We need the skin of a cabinet door on a site machine, 400 a year. Take the cabinet's outer edge as zero, with x outward.

The opening is 902 mm high and 469 wide, between the cabinet's end wall and a ladder's side plate. The hinges sit on a separate end plate at the wall side, which will be cut to whatever profile you choose. At the ladder side, a quarter-turn lock with an 80 mm square case and two M6 screws 104 mm apart, one above and one below, goes at mid-height, 65 mm from the door's free edge. Its cam turns 30 to 36 mm behind the skin's inner face, and has to enter a slot in the ladder plate at x = 41 to 51. Stay within x = 100. It will be kicked, rained on and slammed.

The slot decides how far the door stands out. For the cam to enter it, the skin's inner face must lie between x = 77 and 81. The middle of the door is therefore a flat panel with its outer face at x = 81, and the top and bottom slope back to x = 2 over 124 mm. Those two bends also stiffen the sheet, so 2.28 mm mild steel does without a separate frame.

The cam then lies at x = 42.7 to 48.7, which leaves it 1.7 mm to the slot's inner edge and 2.3 mm to the outer one. A panel 2 mm further out would also let the cam in, but only 0.3 mm inside the outer edge, and a door that hangs slightly proud would not lock.

The skin is 465 mm wide, which leaves 4 mm at the free edge for welding errors and hinge play.

The lock's opening is 81 mm square with 8 mm corners, and there are two 6.6 mm holes for its screws. All of them lie in the flat panel, clear of the bends. Laser cutting, two bends and paint finish the part; the end plate is welded to one edge.

The model, in CadQuery:

```python
"""Small door. The cabinet's outer edge is at x = 967; y = 0 and z = 0 are the middle of the skin, and its free edge is at -y."""

import math

import cadquery as cq

T2 = 2.28
T3 = 3.04
BEND = 1.25  # inside radius, in thicknesses
CAB_OUT = 967
CAB_Y = 820
CAB_Z = 363
CAB_TOP = 1265
DOOR_X = 1048  # holds the lock's cam near the middle of its slot
DOOR_SLOPE = 124
DOOR_GAP = 2
LOCK_Z = (CAB_Z + CAB_TOP) / 2
LADDER_Y = (22, -348)
DOOR_W = (CAB_Y - T3 - LADDER_Y[0] - 2 * DOOR_GAP, CAB_Y - T3 + LADDER_Y[1] - 2 * DOOR_GAP)
LOCK_IN, LOCK_CASE, LOCK_SCREW = 65, 80, 52
SIDES = (-1, 1)


def door_profile():
    """Closed section of the bent sheet."""
    x, h = CAB_OUT + DOOR_GAP, CAB_TOP - LOCK_Z
    slope = math.atan2(DOOR_SLOPE, DOOR_X - x)
    dx, dz = T2 * math.sin(slope), T2 * math.cos(slope)

    # ends of the bend on the outside of the sheet
    setback = (BEND + 1) * T2 * math.tan((math.pi / 2 - slope) / 2)
    flat_z = h - DOOR_SLOPE - setback
    bend_x = DOOR_X - setback * math.cos(slope)
    bend_z = h - DOOR_SLOPE + setback * math.sin(slope)

    return (
        cq.Workplane("XZ")
        .moveTo(x, -h)
        .lineTo(bend_x, -bend_z)
        .tangentArcPoint((DOOR_X, -flat_z), relative=False)
        .lineTo(DOOR_X, flat_z)
        .tangentArcPoint((bend_x, bend_z), relative=False)
        .lineTo(x, h)
        .lineTo(x - dx, h - dz)
        .lineTo(bend_x - dx, bend_z - dz)
        .tangentArcPoint((DOOR_X - T2, flat_z), relative=False)
        .lineTo(DOOR_X - T2, -flat_z)
        .tangentArcPoint((bend_x - dx, dz - bend_z), relative=False)
        .lineTo(x - dx, dz - h)
        .close()
    )


width = DOOR_W[1]
lock = True
window = False

y = LOCK_IN - width / 2
door = door_profile().extrude(width / 2, both=True)

if lock:
    case = cq.Sketch().rect(LOCK_CASE + 1, LOCK_CASE + 1).vertices().fillet(8)
    door = door.cut(
        cq.Workplane("YZ", origin=(DOOR_X, y, 0)).placeSketch(case).extrude(-T2)
    )
    door = door.cut(
        cq.Workplane("YZ", origin=(DOOR_X, y, 0))
        .pushPoints([(0, z * LOCK_SCREW) for z in SIDES])
        .circle(3.3)
        .extrude(-T2)
    )
    if window:
        pane = cq.Sketch().rect(290, 320).vertices().fillet(25)
        door = door.cut(
            cq.Workplane("YZ", origin=(DOOR_X, 55, 80)).placeSketch(pane).extrude(-T2)
        )

result = door
```
